Inside a 1.5 kg hand-held heating tool, a clamp presses two cables, 10.6 and 5.4 mm across, into half-round saddles in the housing, so that a snatch on the lead at four times the tool's weight, 1.5 x 4 x 9.81 = 59 N, never reaches the soldered joints. Measured from the tool's axis, the cables lie 3.2 mm below and 5.8 mm above it; bosses for 2.9 mm tapping screws stand 12.5 mm above and below, ending 8 mm short of the plane where the saddles part, and two pillars 9.4 mm across stand 9 mm ahead of the clamp's middle, 15.5 mm above and below. The yearly need is 3,000, for dry workshops, and the cables' sheaths must not be cut.

Two cables of different size under one flat bar would leave the thin one loose. I give each its own half-round saddle, 9.7 and 4.9 mm across, which with the housing's half squeezes both by about 9%. The saddles flare and are rounded at both ends, so that no edge bites into a sheath.

PA6-GF30 V0 keeps the strap stiff between its screws, insulates and resists flame. The strap is 32 mm long, with ears 2.5 mm thick and the same thickness arched over each cable. Its 7 mm width gives the sheaths a broad seat and still passes the pillars by about 1.3 mm. The screws' heads, 5.5 mm across, reach in to 12.5 - 2.75 = 9.75 mm from the tool's axis, while at the ears' top the arches reach out to 10.1 mm, so on plain ears each head would foul its arch by 0.3 to 0.4 mm and couldn't seat flat. I therefore cut a round seat 6 mm across into the arch's foot over each screw hole, level with the ear's top; it leaves 1.9 mm of wall over the cable.

The bosses end 8 mm below the parting plane, so a leg of that length reaches down to each. The legs also set the squeeze: once they stand on the bosses, tightening the screws further can't crush the cables. Saddles and legs all face one way, and a two-part mould without slides forms the piece.

The model, in build123d:

```python
"""Cable clamp, drawn with its legs down.

The origin is on the tool's axis, in the plane where the saddles part. x runs ahead along the cables,
y is the tool's upward direction, and z points from the housing's saddles into the clamp's.
"""

import math
from build123d import *

UP = (Align.CENTER, Align.CENTER, Align.MIN)
DOWN = (Align.CENTER, Align.CENTER, Align.MAX)
TANK_CORE_D, TANK_SCREEN_T, TANK_SHEATH_T = 3.8, 0.3, 1.2  # two silicone cores, a copper braid and a PUR sheath
TANK_D = 2 * (TANK_CORE_D + TANK_SCREEN_T + TANK_SHEATH_T)
SIGNAL_D = 5.4
DRAFT = 1
BOSS_D = 6
TAPPING_CLEAR = 3.2
PLAY = 0.1
STRAP_SCREWS = 25
STRAP_W = 7
STRAP_T = 2.5
STRAP_LEG = 8
STRAP_SEAT_D = 6  # clears the screws' 5.5 mm heads
TANK_Z, SIGNAL_Z, TANK_SQUEEZE, SIGNAL_SQUEEZE = -3.2, 5.8, 0.9, 0.5  # each cable has its own saddle, and the tank cable takes the pull
SADDLES = [(TANK_Z, TANK_D - TANK_SQUEEZE), (SIGNAL_Z, SIGNAL_D - SIGNAL_SQUEEZE)]
SADDLE_FLARE = 0.5
SADDLE_R = 1
TAPER = math.tan(math.radians(DRAFT))


def saddle(bore, land, long):
    """The way of a clamped cable along x: a land that flares out at both ends."""
    half = [(land / 2, bore / 2), (land / 2 + SADDLE_FLARE + PLAY, bore / 2 + SADDLE_FLARE + PLAY), (long / 2, bore / 2 + SADDLE_FLARE + PLAY), (long / 2, 0)]
    with BuildPart(mode=Mode.PRIVATE) as form:
        with BuildSketch() as section:
            Polygon(*half[::-1], *[(-x, y) for x, y in half], align=None)
            fillet(section.vertices().group_by(Axis.Y)[1], SADDLE_R)
        revolve(axis=Axis.X)
    return form.part


def clamp_arches():
    return [Pos(0, y) * saddle(bore, STRAP_W - 2 * (SADDLE_FLARE + PLAY), 2 * STRAP_W) for y, bore in SADDLES]


with BuildPart() as strap:
    with BuildSketch(Plane.YZ):
        Rectangle(STRAP_SCREWS + 2 * STRAP_W, 2 * STRAP_T)
        for y, bore in SADDLES:
            with Locations((y, 0)):
                Circle(bore / 2 + STRAP_T)
    extrude(amount=STRAP_W, both=True)
    with BuildSketch():
        SlotCenterToCenter(STRAP_SCREWS, STRAP_W, rotation=90)
    extrude(amount=TANK_D, taper=DRAFT, mode=Mode.INTERSECT)
    add(clamp_arches(), mode=Mode.SUBTRACT)
    with GridLocations(0, STRAP_SCREWS, 1, 2):  # two legs reach down to the shell's short bosses
        Cone(BOSS_D / 2, BOSS_D / 2 + STRAP_LEG * TAPER, STRAP_LEG, align=DOWN)
        Cone(TAPPING_CLEAR / 2 + STRAP_LEG * TAPER / 2, TAPPING_CLEAR / 2, STRAP_LEG, align=DOWN, mode=Mode.SUBTRACT)
        Cylinder(TAPPING_CLEAR / 2, STRAP_T, align=UP, mode=Mode.SUBTRACT)
    with Locations((0, 0, STRAP_T)), GridLocations(0, STRAP_SCREWS, 1, 2):  # seats for the screws' heads, cut into the arches' feet
        Cone(STRAP_SEAT_D / 2, STRAP_SEAT_D / 2 + STRAP_T * TAPER, STRAP_T, align=UP, mode=Mode.SUBTRACT)

result = strap.part
```
